A glue valve of about 1 kg must hang upright on a machine's head, come out for cleaning, and be set in height over 8 mm by hand. Datum is the valve's axis at the top of its 35 mm lower body, which unscrews; above that its body is 28 mm across, and an inlet fitting begins 14 mm up. Behind it stands a slider with an upright 60 degree dovetail groove, from 5 to 33 mm below datum: the mouth is 17.3 mm wide and 21 mm behind the axis, the floor 24.2 mm wide and 27 mm behind. A cone-pointed M4 knob wedges one flank, 24 mm below datum. A screw head 5.7 mm wide on the groove's floor, 18 mm below datum, serves as the height stop. Each machine carries two valves, which makes 600 holders a year.

Two jobs meet in one piece: gripping the valve and sliding in the groove. Above the 35 mm body there are 14 mm of free height, so a clamp ring 9 mm high fits round the 28 mm body. A 3.4 mm slit at the front and one M3 screw through two ears close it. The wall is 6 mm at the sides. With the lower body unscrewed and the screw slack, the valve comes out upward.

Below the ring a dovetail tongue, 32 mm long, hangs behind the lower body with 3.6 mm of air. It is 0.1 mm narrower a side than the groove, so it slides freely until the knob wedges it.

A slot 6.4 mm wide runs upright through the tongue, 8 mm between its end centres. The stop screw's head sits in it and ends the travel both ways, so a loose knob doesn't drop the valve. It is milled from 6061, which is light on a moving head.

The model, in CadQuery:

```python
"""Valve holder. x and y run from the valve's axis, with the slider toward +y; the datum, the top of the 35 mm body, is at z = 375."""

import math
import cadquery as cq

CLEAR = {3: 3.4, 4: 4.5, 5: 5.5, 6: 6.6, 8: 9}
LEAD_IN = 0.5
TONGUE_FRONT = 21.1
TONGUE_BACK = 27
TONGUE_HALF = 12
SLIDER_LOW = 342
DOVETAIL = 60
TONGUE_SCREW_Z = 357
RING_TOP = 384
SLIT_HALF = 1.7
PINCH = (7, -24.5, 379.5)
CHAMBER_LOW = 375
CHAMBER_R = 14


def mirrored(points, side):
    return [(side * x, y) for x, y in points]


def flank(y):
    """Half the width of the holder's dovetail at y."""
    return TONGUE_HALF - (TONGUE_BACK - y) / math.tan(math.radians(DOVETAIL))


side = [(TONGUE_HALF, TONGUE_BACK), (TONGUE_HALF, 18), (20, 10), (20, -10), (PINCH[0], -18.5), (PINCH[0], PINCH[1] - 4)]
land = TONGUE_BACK - LEAD_IN
tongue = [(flank(TONGUE_FRONT), TONGUE_FRONT), (flank(land), land), (flank(land), TONGUE_BACK)]
ring_height = RING_TOP - CHAMBER_LOW

outline = (
    cq.Sketch()
    .polygon(side + mirrored(side, -1)[::-1] + side[:1])
    .vertices(cq.selectors.BoxSelector((-21, -19, -1), (21, 19, 1)))
    .fillet(5)
    .reset()
    .vertices("<Y")
    .fillet(1)
    .reset()
)
part = cq.Workplane("XY", origin=(0, 0, CHAMBER_LOW)).placeSketch(outline).extrude(ring_height)

# a dovetail
part = part.union(
    cq.Workplane("XY", origin=(0, 0, SLIDER_LOW + 1))
    .polyline(tongue + mirrored(tongue, -1)[::-1])
    .close()
    .extrude(CHAMBER_LOW - SLIDER_LOW - 1)
)

part = part.cut(cq.Workplane("XY", origin=(0, 0, CHAMBER_LOW)).circle(CHAMBER_R).extrude(ring_height))

# the slit that the pinch screw draws shut
part = part.cut(
    cq.Workplane("XY", origin=(0, PINCH[1] - 4, CHAMBER_LOW))
    .box(2 * SLIT_HALF, 4 - PINCH[1], ring_height, centered=(True, False, False))
)
part = part.cut(cq.Workplane("YZ", origin=PINCH).circle(CLEAR[3] / 2).extrude(-PINCH[0]))
part = part.cut(cq.Workplane("YZ", origin=PINCH).circle(3 / 2).extrude(-2 * PINCH[0]))

# the stop screw's head in this slot ends the travel by which the valve's height is set: 8 + 6.4 - 5.7 = 8.7 mm
part = part.cut(
    cq.Workplane("XZ", origin=(0, TONGUE_BACK, TONGUE_SCREW_Z))
    .slot2D(8 + 6.4, 6.4, 90)
    .extrude(TONGUE_BACK - TONGUE_FRONT)
)

result = part
```
